Design the piece that holds a 5 kg battery down in a mobile robot when it crosses sills, with up to 100 N upwards. Taking the battery's middle and the top of the frame's two bridges as datum, the battery is 190 mm long and its top lies 34 mm up; the bridges begin 130 mm ahead and behind, each with an M5 thread at 150 mm on the centre line. Two foam pads, 40 mm wide, 60 mm long and 10 mm thick, lie between piece and battery, centred 60 mm ahead and behind, and should be squeezed by about a third; battery plugs stand from 30 mm to the right and 58 mm to the left, electronics begin 55 mm up, and 200 are needed a year.

A strap over the battery, with a foot on each bridge, needs only two screws and comes off quickly. It is laser-cut from 3 mm S235, bent four times to a hat and zinc plated.

It is 40 mm wide, like the pads, so it passes between the plugs. Its underside lies 40.8 mm above the bridges, which squeezes the pads from 10 to 6.8 mm. The risers stand 135 mm from the middle, just over the bridges' edges, and the feet run on to 160 mm, past the screws.

At 50 N a pad, 75 mm in from the riser, the bending moment is 3,750 N mm. On a 40 x 3 mm section that is 62 MPa. The strap then bows by about 1.6 mm, less than the 3.2 mm of squeeze, so the pads never leave the battery.

CAD program (FreeCAD, mm):

```python
"""Battery clamp. x points right, y ahead and z up from the battery's middle, but z = 0 is the floor: the top of the bridges lies at z = 106."""

import math
import FreeCAD as App
import Part
from FreeCAD import Vector

SIDES = (-1, 1)  # behind and ahead; also the sheet's two faces
CLEARANCE = {3: 3.4, 4: 4.5, 5: 5.5, 6: 6.6, 8: 9}  # ISO 273, medium
GROUND = 25
TUB_T = 3
BRIDGE_Z, BRIDGE_T = 100, 6
BRIDGE_TOP, TUB_FLOOR = BRIDGE_Z + BRIDGE_T, GROUND + TUB_T
BATTERY = (165, 190, 110)
PAN_T = 2
BATTERY_Z = TUB_FLOOR + PAN_T
BATTERY_TOP = BATTERY_Z + BATTERY[2]
PAD_SQUEEZED = 6.8
CLAMP_W, CLAMP_T, CLAMP_RISER_Y, CLAMP_SCREW_Y, CLAMP_END_Y = 40, 3, 135, 150, 160
CLAMP_FOOT, CLAMP_TOP = BRIDGE_TOP + CLAMP_T / 2, BATTERY_TOP + PAD_SQUEEZED + CLAMP_T / 2
CLAMP_PATH = [(-CLAMP_END_Y, CLAMP_FOOT), (-CLAMP_RISER_Y, CLAMP_FOOT), (-CLAMP_RISER_Y, CLAMP_TOP), (CLAMP_RISER_Y, CLAMP_TOP), (CLAMP_RISER_Y, CLAMP_FOOT), (CLAMP_END_Y, CLAMP_FOOT)]
CLAMP_SCREWS = [(0, side * CLAMP_SCREW_Y) for side in SIDES]


def arcs(corners, radii):
    """Rounds the corners of a path: for each arc its start, middle and end, each with the heading there."""
    points, found = [Vector(0, y, z) for y, z in corners], []
    for before, corner, after, radius in zip(points, points[1:], points[2:], radii):
        into, out = (corner - before).normalize(), (after - corner).normalize()
        half = into.getAngle(out) / 2
        middle = corner + (out - into).normalize() * (radius * (1 / math.cos(half) - 1))
        reach = radius * math.tan(half)
        found.append([(corner - into * reach, into), (middle, (into + out).normalize()), (corner + out * reach, out)])
    return found


def bent(path, thickness, radii):
    """The section of a bent sheet, from the corners of its middle line and its inside radii."""
    radii = radii if isinstance(radii, tuple) else (radii,) * len(path)
    bends = arcs(path, [r + thickness / 2 for r in radii])
    stations = [(Vector(0, *path[0]), bends[0][0][1]), *(station for bend in bends for station in bend), (Vector(0, *path[-1]), bends[-1][-1][1])]
    faces = [[p + Vector(0, -way.z, way.y) * (side * thickness / 2) for p, way in stations] for side in SIDES]
    faces[1].reverse()  # out along one face, back along the other
    edges = []
    for face, other in zip(faces, faces[::-1]):
        for k in range(0, len(face), 3):
            edges.append(Part.LineSegment(face[k], face[k + 1]).toShape())
            if k + 3 < len(face):
                edges.append(Part.Arc(*face[k + 1:k + 4]).toShape())
        edges.append(Part.LineSegment(face[-1], other[0]).toShape())
    return Part.Face(Part.Wire(edges))


section = bent(CLAMP_PATH, CLAMP_T, CLAMP_T)
clamp = section.translated(Vector(-CLAMP_W / 2, 0, 0)).extrude(Vector(CLAMP_W, 0, 0))
for x, y in CLAMP_SCREWS:
    clamp = clamp.cut(Part.makeCylinder(CLEARANCE[5] / 2, CLAMP_T + 2, Vector(x, y, BRIDGE_TOP - 1)))

result = clamp
Part.show(result)
```
